Design the planet carrier for the first stage of an air motor's reducer. It gathers the push of three planets and hands it to the gear in its middle. Positions run rearward from a washer that lies in front of it.

- Planets: 21 teeth, module 0.6, 7.5 mm wide, from 5.2 to 12.7, on a 10.8 mm radius, 120° apart.
- Their pins: hardened, 4 m6 × 12, which may reach back to 12.7.
- Output: a gear with 15 teeth, module 0.6, 10.2 mm over the tips, that reaches back to 5. The carrier must slide onto it and turn it.
- The motor's shaft starts at 5.3.
- Fixed ring gear around it: 33.1 mm inside the teeth.
- Torque at stall 1.84 N m; speed 1,230 rpm, in grease.
- 300 a year.

The planets need support on one side only: at stall each pin carries 1.84 N m / 10.8 mm / 3 = 57 N. So the carrier is one flat disc of 42CrMo4, turned and then broached, with no second cheek or bolts.

It is 31 mm across, about 1 mm clear of the ring gear's teeth, and 5 mm thick, the room there is ahead of the planets and the motor's shaft.

The centre is broached with 15 inner teeth that match the output gear. At stall they pass 409 N over 15 flanks 5 mm long, a few MPa, so a sliding fit is enough and the two parts can settle endways.

Three holes of 3.98 mm are reamed in a jig, and the pins are pressed in. Each sits 0.7 mm below the front face, so it can't touch the washer, and 4.3 mm of it is gripped. About 2.7 mm of metal is left outside each hole.

The model, in CadQuery:

```python
"""Input carrier."""

import math
import cadquery as cq


def polar(radius, *angles):
    return [(radius * math.cos(math.radians(a)), radius * math.sin(math.radians(a))) for a in angles]


PLANET_CAGE = (4, 7, 7)  # needle cage K4x7x7: bore, outer diameter, width
MODULE = 0.6
SUN = 15  # teeth
PLANET = 21  # teeth
PRESSURE_ANGLE, BACKLASH, INNER_ADDENDUM = 20, 0.04, 0.9  # backlash on each wheel
ORBIT_R, PLANET_ANGLES = MODULE * (SUN + PLANET) / 2, range(0, 360, 120)


def pilot_d(count):
    """The bore that inner teeth are broached from."""
    return round(MODULE * (count - 2 * INNER_ADDENDUM), 1)


CARRIER_D = 31
CARRIER_T = 5
CARRIER_CHAMFER = 0.3
PIN_D = PLANET_CAGE[0]
PIN_HOLE = PIN_D - 0.02


def flank(count):
    """(radius, half angle of the tooth) at the root, and at foot, middle and tip of the involute. An inner gear is cut by such a tooth."""
    pitch_r, alpha = MODULE * count / 2, math.radians(PRESSURE_ANGLE)
    base_r = pitch_r * math.cos(alpha)
    root_r = pilot_d(count) / 2 - 0.1
    tip_r = pitch_r + 1.2 * MODULE
    thickness = math.pi * MODULE / 2 + BACKLASH

    def half(r):
        roll = math.acos(min(base_r / r, 1))
        return math.degrees(thickness / 2 / pitch_r + math.tan(alpha) - alpha - math.tan(roll) + roll)

    return [(r, half(r)) for r in (root_r, base_r, 0.6 * base_r + 0.4 * tip_r, tip_r)]


def toothed(count):
    """The outline of the teeth that cut an inner gear, with a tooth on +x."""
    side, step = flank(count), 360 / count
    outline = cq.Workplane("XY")
    for k in range(count):
        rising, falling = ([polar(r, k * step + sense * half)[0] for r, half in side] for sense in (-1, 1))
        root, foot, middle, tip = rising
        outline = outline.lineTo(*root) if k else outline.moveTo(*root)
        outline = outline.lineTo(*foot).threePointArc(middle, tip)
        root, foot, middle, tip = falling
        outline = outline.lineTo(*tip).threePointArc(middle, foot).lineTo(*root)
    return outline.close()


carrier = (
    cq.Workplane("XY")
    .circle(CARRIER_D / 2)
    .extrude(CARRIER_T)
    .faces("|Z")
    .edges()
    .chamfer(CARRIER_CHAMFER)
    .faces(">Z")
    .workplane(origin=(0, 0, 0))
    .hole(pilot_d(SUN))
    .cut(toothed(SUN).extrude(CARRIER_T))
    .faces(">Z")
    .workplane(origin=(0, 0, 0))
    .pushPoints(polar(ORBIT_R, *PLANET_ANGLES))
    .hole(PIN_HOLE)
)

result = carrier
```
